Each rod antenna on a satellite is fed by an M5 screw that passes through the metal deck. This part keeps the feed's solder lug from touching the deck's inner face. Six a year.

1. The deck's hole is 10 mm in diameter, in a flat land 20 mm across.
2. The lug and the steel washer behind it are 15 mm in diameter. The lug's flat tail, 4 mm wide, reaches 18 mm from the screw's axis.
3. Disc springs keep 1.5 kN on the stack for years, hot and cold.
4. The screw stands in the middle of the hole and must pass freely.
5. It must insulate at radio frequency, and give off next to nothing in vacuum.

The part must insulate and also bear a lasting clamp load, so creep decides the material. The load crosses from a 15 mm lug to a deck with a 10 mm hole, which leaves a ring of 98 mm². That makes 1,500 / 98 = 15 MPa. PPSU bears this with little creep, and the disc springs follow what there is.

It is a plain ring, 18 mm in diameter and 3 mm thick. The rim stands 1.5 mm beyond the lug's round part, so a lug that sits off centre still doesn't reach the deck, and it stays within the 20 mm land. The lug's tail runs 9 mm past the rim; there only the washer's thickness holds it 3 mm off the deck, so the tail must not be bent toward it. The 5.5 mm bore clears the M5 screw.

Rod stock is drilled and parted off on the lathe; for six pieces nothing else is worth setting up.

The part in OpenSCAD (millimetres):

```openscad
// Feed washer.

$fn = 96;

clear_5 = 5.5;
feed_washer = [18, 3];
eps = 0.01;

// A turned diameter between two heights.
module step(d, z0, z1) {
    translate([0, 0, z0])
        cylinder(d = d, h = z1 - z0);
}

module feed_washer() {
    difference() {
        step(feed_washer[0], 0, feed_washer[1]);
        step(clear_5, -eps, feed_washer[1] + eps);
    }
}

feed_washer();
```
